- Closes the underside of a quadcopter's waist and clamps four arms up against the main plate.
- Datum: the midpoint between the rotors, x to the nose, y to the left.
- The arms are 7 mm thick. Their roots lie flat on this part, from x = 20 to 41.5 and out to y = 25.2, mirrored to all four corners. The front pair and the rear pair each meet on the centre line.
- M3 screws enter from below at (±36.5, ±10.25) and (±28.5, ±19.7), with 5.5 mm heads.
- A 2 mm hex key must reach four more screws above, at (±15.25, ±15.25).
- The main plate has an 18 x 12 mm air opening at the centre, which needs air from below.
- Each rotor lifts up to 38 N at (±140.5, ±159). A strapped 3 kg payload adds up to 87 N.
- Used outdoors; 2,000 a year.

The plate must hold the arm roots flat and weigh little, so I route it from 3 mm carbon-epoxy sheet.

Each arm brings 38 N × 172 mm = 6.5 N m to the clamp's edge. Its inner end, about 20 mm further in, presses on this plate with roughly 330 N. That acts about 10 mm from the screws, over some 20 mm of width, and gives about 110 MPa. A 2 mm plate would see about 250 MPa.

The outline, 85 mm long and about 50 mm wide, follows the roots closely. It narrows between front and rear arms and has a vee at each end, where there is nothing to clamp. The inward corners have 4 mm radii, so an ordinary cutter passes.

Eight 3.2 mm holes take the arm screws. Four 4 mm holes let the key through, and a 16 mm hole in the middle lets air reach the opening above.

CAD program (build123d, mm):

```python
"""Bottom plate."""

import math
from build123d import *

CORNERS = {"front left": (1, 1), "front right": (1, -1), "rear right": (-1, -1), "rear left": (-1, 1)}
PLATE_T = 3
M3_CLEAR = 3.2
WAIST_POST = (36.5, 10.25)
ROOT_NUT = (28.5, 19.7)
STACK_PITCH = 30.5  # the 30.5 x 30.5 M3 flight stack pattern
LOBE = [(21, 20.3, 4), (29.5, 25.6, 2), (42.5, 18, 3)]
MIDDLE_WAIST = [*[(-x, y, r) for x, y, r in LOBE[::-1]], *LOBE]
BOTTOM_EDGE = [(-38, 0, 4), (-42.5, 5, 3), *MIDDLE_WAIST, (42.5, 5, 3), (38, 0, 4)]
BOTTOM_VENT, STACK_ACCESS = 16, 4


def four(x, y):
    return [(sx * x, sy * y) for sx, sy in CORNERS.values()]


STACK_HOLES = four(STACK_PITCH / 2, STACK_PITCH / 2)


def blend(before, corner, after, radius):
    """Start, middle and end of the arc that rounds a corner."""
    back, on = (before - corner).normalized(), (after - corner).normalized()
    half = math.radians(back.get_angle(on)) / 2
    reach = radius / math.tan(half)
    return corner + back * reach, corner + (back + on).normalized() * (radius / math.sin(half) - radius), corner + on * reach


def outline(corners):
    """A flat face through corners (x, y, radius)."""
    spots = [Vector(x, y) for x, y, _ in corners]
    arcs = [blend(spots[k - 1], spots[k], spots[(k + 1) % len(spots)], r) if r else (spots[k],) * 3 for k, (_, _, r) in enumerate(corners)]
    edges = []
    for last, arc, (_, _, r) in zip(arcs[-1:] + arcs, arcs, corners):
        edges.append(Edge.make_line(last[2], arc[0]))
        if r:
            edges.append(Edge.make_three_point_arc(*arc))
    face = Face(Wire(edges))
    return face if face.normal_at().Z > 0 else -face


def both_sides(half):
    """The whole of an outline that is symmetric about x; square ends on the centre line drop out."""
    return [c for c in half if c[1] or c[2]] + [(x, -y, r) for x, y, r in half[::-1] if y]


with BuildPart() as plate:
    with BuildSketch():
        add(outline(both_sides(BOTTOM_EDGE)))
    extrude(amount=PLATE_T)
    with Locations(*four(*WAIST_POST), *four(*ROOT_NUT)):
        Hole(M3_CLEAR / 2)
    with Locations(*STACK_HOLES):
        Hole(STACK_ACCESS / 2)
    Hole(BOTTOM_VENT / 2)

result = plate.part
```
